Six of these hold the fixed contacts of a three-pole relay, so 1.8 million are needed a year. Each stands in a moulded deck 3.5 mm thick, in a slot 4.5 x 0.7 mm whose crush ribs close it to 0.52 mm. Measured from the deck's front face, a contact rivet with a 1.8 mm shank and a 4 mm head sits 4.1 mm forward. A 1 mm copper wire is soldered on 4.7 mm back, behind the deck.

Half of them face their contact one way and half the other. Insulating barriers leave 8 mm of width for the middle ones. The current is 10 A and the contact presses with about 0.34 N. At assembly some are bent slightly to set the contact gap, and must stay where they are put.

It has to conduct 10 A, take a set when bent and cost very little, so I blank it from 0.6 mm brass strip, C260. It stays flat and symmetrical about its length. The contact can then be riveted to either face, and one tool makes all six.

The front is 6.5 mm wide, which leaves 0.75 mm to each barrier and forms a shoulder of about 1 mm on each side of the 4.4 mm shank. The shoulder sets the depth in the deck. Behind the deck a punch spreads the edges into lugs 5.2 mm across, wider than the slot, so the piece can't pull out.

The contact hole is 1.9 mm and leaves 4.6 mm of width round it. The wire's eye is 1.1 mm. Beside it, where the staking has nicked the edges, about 2.5 x 0.6 = 1.5 mm² of brass remains. The shank narrows slightly toward its end to lead into the slot.

The part in FreeCAD (millimetres):

```python
"""Terminal."""

import FreeCAD as App
import Part
from FreeCAD import Vector

PLAY = 0.2  # the shank's end is narrower by this on each side
SLIP = 0.1  # pegs, rivets and shanks in their holes
STAKE_L, STAKE_W = 0.6, 0.4  # lugs spread behind the deck
DECK_AT = 9.6
DECK_T = 3.5
DECK_TOP = DECK_AT + DECK_T
CONTACT_X = 17.2
FIXED_SHANK = 1.8
STRIP_T, TERMINAL_W, TERMINAL_L, CORNER = 0.6, 6.5, 6.9, 1
SHANK_W = 4.4
SHANK_L = 6
EYE_AT = -4.7
EYE_D = 1.1
TERMINAL = [(-SHANK_L, SHANK_W / 2 - PLAY), (-DECK_T, SHANK_W / 2), (0, SHANK_W / 2), (0, TERMINAL_W / 2),
            (TERMINAL_L - CORNER, TERMINAL_W / 2), (TERMINAL_L, TERMINAL_W / 2 - CORNER)]
TERMINAL_HOLES = [(CONTACT_X - DECK_TOP, 0, FIXED_SHANK + SLIP), (EYE_AT, 0, EYE_D)]


def outline(half):
    """The corners (x, y) of a blank that is symmetric about its x axis."""
    return half + [(x, -y) for x, y in reversed(half)]


def is_outer_corner(edge):
    """Whether an edge is upright and at an end or a side of the blank."""
    a, b = edge.Vertexes[0].Point, edge.Vertexes[-1].Point
    upright = abs(a.x - b.x) < 1e-5 and abs(a.y - b.y) < 1e-5
    at_end = abs(a.x + SHANK_L) < 1e-5 or abs(a.x - TERMINAL_L) < 1e-5
    at_side = abs(abs(a.y) - TERMINAL_W / 2) < 1e-5
    return upright and (at_end or at_side)


points = [Vector(x, y, 0) for x, y in outline(TERMINAL)]
piece = Part.Face(Part.makePolygon(points + points[:1])).extrude(Vector(0, 0, STRIP_T))
piece = piece.makeFillet(0.3, [e for e in piece.Edges if is_outer_corner(e)])

for x, y, d in TERMINAL_HOLES:
    piece = piece.cut(Part.makeCylinder(d / 2, STRIP_T, Vector(x, y, 0)))

# lugs, and the notches behind them
x, y = -DECK_T - STAKE_L / 2, SHANK_W / 2
lugs = Part.makeBox(STAKE_L, 2 * (y + STAKE_W), STRIP_T, Vector(x - STAKE_L / 2, -y - STAKE_W, 0))
notches = [
    Part.makeBox(STAKE_L, 2 * STAKE_W, STRIP_T, Vector(x - 1.5 * STAKE_L, side - STAKE_W, 0))
    for side in (y, -y)
]

result = piece.fuse(lugs).cut(notches).removeSplitter()
Part.show(result)
```
